Toy robot modules pass power and signals through one touch point in the middle of a face. This part links that point to the module's circuit board. Origin: face centre on the meeting plane, seen from inside; y is height above the board's mid-plane, depth runs inward.

- Face: back at 1.3 mm depth, 5.2 mm central hole, 1.4 mm pegs at (4.95, 0) and (3.5, 3.5), melted into 2.2 mm heads once the part is on, recess 14.8 mm across flats.
- A rib on the face can take thrust at y = 5, from x = -5.4 to -2.4.
- Board: 1 mm thick, edge at 2.35 mm depth; its land lies at x = -4.4, around 4 to 5 mm depth.
- An equal contact meets it at the meeting plane and needs 0.5 to 0.8 N.
- The board joint must make itself as the housing closes, at 0.6 N or more.
- Up to 1.1 A.
- 210,000 a year.

Two springs and a touch point in one piece suit a stamping, and 210,000 a year pays for a progressive die. I use 0.2 mm phosphor bronze, nickel plated.

The button is a dome 1.8 mm high, so it stands 0.5 mm past the meeting plane. An equal neighbour pushes it back 0.5 mm. A straight leaf would be too short in this recess, so a 2.5 mm wide leaf curls round the button at 4.95 mm radius. At an estimated 1.5 N/mm it gives 0.75 N, or 0.6 N when the face is pushed back by its 0.1 mm of play.

Two peg holes stop the part turning. From them a 1.3 mm bar runs along the face to a 1.4 mm tail, bent 44° toward the board. The bar lies free and twists, which makes the tail soft enough: 0.7 mm of preload at about 1.8 N/mm is 1.3 N. The rib backs the bar against that thrust. Play in the housing's latches, the face's groove and the board's seat can take up half of the preload, which leaves 0.6 N: just enough, with nothing to spare.

The board's edge stops the button after 0.85 mm, before a finger can overbend the leaf.

CAD program (build123d, mm):

```python
"""Side contact, seen from inside: z = 0 is the back of the face, 1.3 mm behind the meeting plane, and z runs inward."""

import math
from build123d import *

PITCH = 29
GRID = PITCH / 2
PEG_HOLE = 1.5
FACE_BACK = 1.3
STRIP, BEND_R = 0.2, 0.4
SIDE_PRELOAD, PRELOAD = 0.7, 0.6
SIDE_WIPE = 0.7
DOME_D, DOME_H, DOME_PAD = 4.8, 1.8, 5.8  # a free button stands 0.5 beyond the meeting plane
DOME_R = ((DOME_D / 2) ** 2 + DOME_H ** 2) / (2 * DOME_H)
LEAF_W, LEAF_R, LEAF_TURN = 2.5, 4.95, 115  # the button's leaf curls round it: 1.5 N/mm, 0.6 to 0.75 N against a neighbour
LEAF_PEGS = (0, 45)  # two pegs keep it from turning
TAIL_W, TAIL_AT, TAIL_ROOT, TAIL_DEPTH, TAIL_BEND = 1.4, 4.4, 3.7, 4.8, 44  # side contact's tail
BAR_W = 1.3  # the torsion bar from its pegs to that tail lies free on the face and twists: 1.8 N/mm at the foot, 390 MPa
FLOOR_TAIL_W, FLOOR_TAIL_ROOT, FLOOR_TAIL_REACH = 2, (-1.4, 5.2), 4.8  # tail of another contact, for floor faces; not used in this part
BOARD_T = 1
SUBTRACT, INTERSECT = Mode.SUBTRACT, Mode.INTERSECT


def polar(radius, angle):
    return radius * math.cos(math.radians(angle)), radius * math.sin(math.radians(angle))


SIDE_PEGS = [polar(LEAF_R, angle) for angle in LEAF_PEGS]
FLOOR_PEGS = [(-x, y) for x, y in SIDE_PEGS]


def span(x0, x1, y0, y1, mode=Mode.ADD):
    """A rectangle between those limits, in the open sketch."""
    with Locations(((x0 + x1) / 2, (y0 + y1) / 2)):
        Rectangle(abs(x1 - x0), abs(y1 - y0), mode=mode)


def finger_tip(runs, bends):
    """Where the middle of a finger ends: straight runs from the origin along x, and the bends between them."""
    x, z, heading = 0, STRIP / 2, 0
    for run, bend in zip(runs, (*bends, 0)):
        half = math.radians(bend) / 2
        chord = 2 * (BEND_R + STRIP / 2) * abs(math.sin(half))
        x += run * math.cos(heading) + chord * math.cos(heading + half)
        z += run * math.sin(heading) + chord * math.sin(heading + half)
        heading += 2 * half
    return x, z


def aimed(width, first, bends, x, z):
    """A finger (width, runs, bends) whose last two runs bring its tip to x, z."""
    x0, z0 = finger_tip((*first, 0, 0), bends)
    a, b = math.radians(sum(bends[:-1])), math.radians(sum(bends))
    runs = ((x - x0) * math.sin(b) - (z - z0) * math.cos(b)) / math.sin(b - a), ((z - z0) * math.cos(a) - (x - x0) * math.sin(a)) / math.sin(b - a)
    return width, (*first, *runs), bends


def finger_section(runs, bends):
    with BuildSketch() as section:
        with BuildLine():
            ends = []
            for side in (0, STRIP):
                at, way = Vector(0, side), Vector(1, 0)
                for run, bend in zip(runs, (*bends, 0)):
                    at = Line(at, at + way * run) @ 1
                    if bend:
                        at = JernArc(at, way, BEND_R + (STRIP - side if bend > 0 else side), bend) @ 1
                        way = way.rotate(Axis.Z, bend)
                ends.append(at)
            Line((0, 0), (0, STRIP))
            Line(*ends)
        make_face()
    return section.sketch


def finger(width, runs, bends):
    with BuildPart() as part:
        with BuildSketch(Plane.XZ):
            add(finger_section(runs, bends))
        extrude(amount=width / 2, both=True)
    return part.part


SIDE_TAIL = aimed(TAIL_W, (), (TAIL_BEND,), TAIL_ROOT - BOARD_T / 2 + SIDE_PRELOAD, TAIL_DEPTH - SIDE_WIPE - FACE_BACK)
FLOOR_TAIL = aimed(FLOOR_TAIL_W, (0.3,), (84, -40), FLOOR_TAIL_REACH, GRID - BOARD_T / 2 - FACE_BACK + PRELOAD)
SIDE_TAIL_AT = Location((-TAIL_AT, TAIL_ROOT, 0), (0, 0, 270))
FLOOR_TAIL_AT = Location((*FLOOR_TAIL_ROOT, 0))


def stamping(flat, fingers):
    with BuildPart() as part:
        extrude(flat, amount=STRIP, dir=(0, 0, 1))
        add([at * finger(*sizes) for at, sizes in fingers])
    return part.part


def contact_flat(side_tail):
    """A face contact seen from inside the module: button pad, leaf, its two peg holes, and the way from them to the tail."""
    pegs, start, way = (SIDE_PEGS, LEAF_PEGS[1], -1) if side_tail else (FLOOR_PEGS, 180 - LEAF_PEGS[1], 1)
    with BuildSketch() as flat:
        Circle(DOME_PAD / 2)
        with BuildLine(mode=Mode.PRIVATE):
            leaf = CenterArc((0, 0), LEAF_R, start, way * (LEAF_PEGS[1] + LEAF_TURN))
        SlotArc(leaf, LEAF_W)
        SlotCenterPoint((leaf @ 1) / 2, leaf @ 1, LEAF_W)
        if side_tail:
            span(-TAIL_AT - TAIL_W / 2, pegs[1][0], TAIL_ROOT, TAIL_ROOT + BAR_W)
        else:
            x, y = FLOOR_TAIL_ROOT
            knee = Vector(x - FLOOR_TAIL_W / 2 - 0.2, y)
            SlotCenterPoint((knee + pegs[1]) / 2, knee, FLOOR_TAIL_W)
            span(knee.X, x, y - FLOOR_TAIL_W / 2, y + FLOOR_TAIL_W / 2)
        with Locations(*pegs):
            Circle(PEG_HOLE / 2, mode=SUBTRACT)
    return flat.sketch


side_tail = True

with BuildPart() as part:
    add(stamping(contact_flat(side_tail), [(SIDE_TAIL_AT, SIDE_TAIL) if side_tail else (FLOOR_TAIL_AT, FLOOR_TAIL)]))
    with BuildSketch(Plane.XZ):
        with Locations((0, DOME_R - DOME_H)):
            Circle(DOME_R)
        span(0, DOME_R, -DOME_R, 0, INTERSECT)
    revolve(axis=Axis.Z)
    with Locations((0, 0, DOME_R - DOME_H)):
        Sphere(DOME_R - STRIP, arc_size2=0, align=(Align.CENTER, Align.CENTER, Align.MAX), mode=SUBTRACT)

result = part.part
```
